This bracket hangs a wheel gearmotor between two cross members of a robot's frame. From the motor's axis and front face: the 2.3 kg motor has a 60 mm square flange, a 50 mm pilot 3 mm long and four M5 threads on a 70 mm circle at 45°, and its body runs 183 mm inboard. The members' faces stand 72 mm to one side and 85 mm to the other, each with two countersunk M5 screws 20 mm above and below the axis and 4 mm outboard of the motor's face. A 44 mm coupling begins 5 mm outboard of that face, and the tub's floor lies 34 mm below the axis. Peak torque is 36 N·m. The shop needs 120 a year.

The motor's torque has to reach the two members: 36 N·m over 157 mm is 230 N at each end. A flat plate between them does that without bends or welds. I take 8 mm 6061, whose edge is thick enough for the M5 end threads with 1.5 mm of metal on either side. Those threads are 10 mm deep and lie in the middle of the thickness, which puts them 4 mm outboard as asked.

The outline is laser-cut, 157 x 64 mm, and clears the floor by 2 mm. The 50 mm seat is then bored and the four 5.5 mm holes drilled in one set-up, because a laser edge isn't true enough to centre a motor on its coupling. The bore goes right through, so the 44 mm coupling can reach into it with 3 mm all round.

Two windows, 32 x 42 and 26 x 26 mm, take out idle metal. Each stays 11 mm from the bore. The smaller one is low enough for the end threads to pass above and below it.

The part in CadQuery (millimetres):

```python
"""Motor plate. The origin lies on the gearmotor's axis."""

import cadquery as cq

PITCH = {3: 0.5, 4: 0.7, 5: 0.8, 6: 1.0, 8: 1.25}
TAP_DRILL = {3: 2.5, 4: 3.3, 5: 4.2, 6: 5.0, 8: 6.8}
CLEAR = {3: 3.4, 4: 4.5, 5: 5.5, 6: 6.6}  # ISO 273 medium
TYRE_D = 200
WHEELBASE = 368
AXLE_Z = TYRE_D / 2
GEARMOTOR_PILOT = 50
GEARMOTOR_CIRCLE = 70
FRAME_T = 8
PAN_Y, FOOT_BOLT = -328, 55
CROSS_YS = (PAN_Y + FOOT_BOLT, -108, 108, -PAN_Y - FOOT_BOLT)  # the cross members' middles along the robot; the plate stands between the last two
MOTOR_PLATE_ZS = (80, 120)
MOTOR_PLATE_H = 64
LEFT = (1, 0, 0)
RIGHT = (-1, 0, 0)


def blind_thread(body, plane, points, size, depth):
    thread = cq.Workplane(plane).pushPoints(points).circle(size / 2).extrude(depth)
    drill = cq.Workplane(plane).pushPoints(points).circle(TAP_DRILL[size] / 2).extrude(depth + 3 * PITCH[size])
    return body.cut(thread).cut(drill)


near, far = CROSS_YS[2] + FRAME_T / 2 - WHEELBASE / 2, CROSS_YS[3] - FRAME_T / 2 - WHEELBASE / 2
windows = (
    cq.Sketch()
    .push([(far - 33, 0)])
    .rect(32, 42)
    .reset()
    .push([(near + 23, 0)])
    .rect(26, 26)
    .reset()
    .vertices()
    .fillet(8)
)
plate = (
    cq.Workplane("XY")
    .pushPoints([((near + far) / 2, 0)])
    .rect(far - near, MOTOR_PLATE_H)
    .extrude(FRAME_T)
    .cut(cq.Workplane("XY").placeSketch(windows).extrude(FRAME_T))
    .pushPoints([(0, 0)])
    .circle(GEARMOTOR_PILOT / 2)
    .cutThruAll()
    .polarArray(GEARMOTOR_CIRCLE / 2, 45, 360, 4)
    .circle(CLEAR[5] / 2)
    .cutThruAll()
)
for x, way in ((near, LEFT), (far, RIGHT)):
    end = cq.Plane(origin=(x, 0, FRAME_T / 2), xDir=(0, 1, 0), normal=way)
    plate = blind_thread(plate, end, [(z - AXLE_Z, 0) for z in MOTOR_PLATE_ZS], 5, 10)

result = plate
```
